- Links a toaster's knob to its bread lifters. 300,000 a year.
- Datum: x along the toaster from its middle, y across, z above the worktop; latched position. From there it moves 72 mm up and 8 mm down.
- Guide: 5 mm upright rod at x = 96, y = 9, in snap-in bushes for 6.2 mm holes, whose flanges stand 0.6 mm proud. Stops and sockets leave z = 32.8 to 109.2 for them.
- It rests on a sprung 8 mm sleeve, top at z = 63, round a second 5 mm rod at x = 79, y = 16.
- A latch plate at x = 87.5 to 89 crosses y = 0, up to z = 41. It stays put during the 8 mm.
- Lifter plate: x = 69 to 71, with slots 2 x 5.1 mm at y = 0, z = 45.5 and 56.5.
- Knob: its socket begins at x = 112, z = 61 to 72; its tip is at x = 162.5. Load: 25 N down there. The socket's roof drops to z = 68 at x = 118, and it ends at x = 128. From its mouth a springy finger runs back under the arm to x = 99, with a window at x = 101.35 to 104.85 that snaps over a barb.

The push arrives 66.5 mm from the rod, so the guide has to be tall. I put the two eyes 73 mm apart, which uses nearly all the height available. At the end of the push the sleeve resists 83.5 mm from the knob's tip, so each bush carries about 25 x 83.5 / 73 = 29 N.

One blank of 1.5 mm galvanised steel, from a progressive die, makes the whole piece. It stands on edge in the plane y = 0, where it is stiff against the push: at the socket's mouth the arm is 11 mm high and sees about 42 MPa, and where it steps down to 7 mm inside the socket about 64 MPa. Only three flanges are bent out, two eyes and a pad that bears on the sleeve. At full load the pad's root sees about 85 MPa.

A notch straddles the latch plate and keeps 1 mm above it at the bottom of the push. Two tenons are staked in the lifter plate, and a 0.7 mm barb under the arm keeps the knob on.

The part in CadQuery (millimetres):

```python
"""Carriage, drawn with its tenons staked; they leave the die plain and 3 mm long. A tall column runs on its own rod. Its tail straddles the latch plate, bears on the sleeve, and carries the lifter plate."""

import cadquery as cq

FRONT_T = 0.8
WALL_TOP = 185
STROKE, EXTRA_LIFT, OVERTRAVEL = 56, 16, 8
(ROD_X, ROD_Y), (LIFT_X, LIFT_Y) = (79, 16), (96, 9)  # one guides the latch plate, the other the carriage
ROD_D = 5
EYE_D, EYE_W, CLIP_LIP = 6.2, 11, 0.6  # the eyes take clip bearings 5 x 6.2
BUMPER_T = 3
SLIDER_TOP = 55
SADDLE_Z = 41
PUSH_Z = SLIDER_TOP + OVERTRAVEL
CARRIAGE_T, CARRIAGE_Z, CARRIAGE_TOP = 1.5, 34, WALL_TOP - FRONT_T - BUMPER_T - CLIP_LIP - STROKE - EXTRA_LIFT
ARM_Z, ARM_H, TIP_H, ARM_TIP, SOCKET, STEP_X, BARB_X, BARB = 61, 11, 7, 128, 16, 118, 101.5, 0.7
CAM_X = 69
CAM_T = 2
CAM_LOW = 39.5
TENON_Z = (45.5, 56.5)
TENON_W = 5


def bent(x, root, z, reach, t, width):
    """A strip of sheet from the root to height z, then bent forward, half its width to each side of x."""
    up = 1 if z > root else -1
    outside, inside = z + up * t / 2, z - up * t / 2
    return (
        cq.Workplane("YZ", origin=(x, 0, 0))
        .moveTo(-t / 2, root)
        .lineTo(-t / 2, outside - up * 2 * t)
        .tangentArcPoint((1.5 * t, outside), relative=False)
        .lineTo(reach, outside)
        .lineTo(reach, inside)
        .lineTo(1.5 * t, inside)
        .tangentArcPoint((t / 2, inside - up * t), relative=False)
        .lineTo(t / 2, root)
        .close()
        .extrude(width / 2, both=True)
    )


ARM_END = [(ARM_TIP, ARM_Z), (ARM_TIP, ARM_Z + TIP_H), (STEP_X, ARM_Z + TIP_H), (STEP_X, ARM_Z + ARM_H), (ARM_TIP - SOCKET, ARM_Z + ARM_H)]

t, back, saddle = CARRIAGE_T, CAM_X + CAM_T, SADDLE_Z + OVERTRAVEL + 1
low, high, push = CARRIAGE_Z + t / 2, CARRIAGE_TOP - t / 2, PUSH_Z + t / 2
inner, outer = LIFT_X - EYE_W / 2, LIFT_X + EYE_W / 2

barb = [(BARB_X, ARM_Z), (BARB_X, ARM_Z - BARB), (BARB_X + 1, ARM_Z - BARB), (BARB_X + 3, ARM_Z)]
web = (
    cq.Workplane("XZ")
    .polyline([
        (back, CAM_LOW), (ROD_X + 5, CAM_LOW), (ROD_X + 7, saddle), (inner, saddle),
        (inner, CARRIAGE_Z + 4), (outer, CARRIAGE_Z + 4), (outer - 4, saddle), (outer - 4, ARM_Z),
        *barb, *ARM_END,
        (outer, ARM_Z + 25), (outer, CARRIAGE_TOP - 4), (inner, CARRIAGE_TOP - 4),
        (ROD_X + 8, PUSH_Z + 8), (ROD_X + 8, PUSH_Z - 3), (back, PUSH_Z - 3),
    ])
    .close()
    .extrude(t / 2, both=True)
)
tenons = (
    cq.Workplane("XZ")
    .pushPoints([(CAM_X + CAM_T / 2, z) for z in TENON_Z])
    .rect(CAM_T, TENON_W)
    .extrude(t / 2, both=True)
)
stakes = (
    cq.Workplane("XZ")
    .pushPoints([(CAM_X - 0.25, z) for z in TENON_Z])
    .rect(0.5, TENON_W)
    .extrude(t, both=True)
)
eye_holes = cq.Workplane("XY").center(LIFT_X, LIFT_Y).circle(EYE_D / 2).extrude(WALL_TOP)
rod_hole = cq.Workplane("XY").center(ROD_X, ROD_Y).circle(ROD_D / 2 + 0.5).extrude(WALL_TOP)

result = (
    web
    .union(tenons)
    .union(bent(LIFT_X, CARRIAGE_Z + 4, low, LIFT_Y + 6, t, EYE_W))
    .union(bent(LIFT_X, CARRIAGE_TOP - 4, high, LIFT_Y + 6, t, EYE_W))
    .union(bent(ROD_X, push - 5, push, ROD_Y + 6, t, 12))
    .cut(eye_holes)
    .cut(rod_hole)
    .union(stakes)
)
```
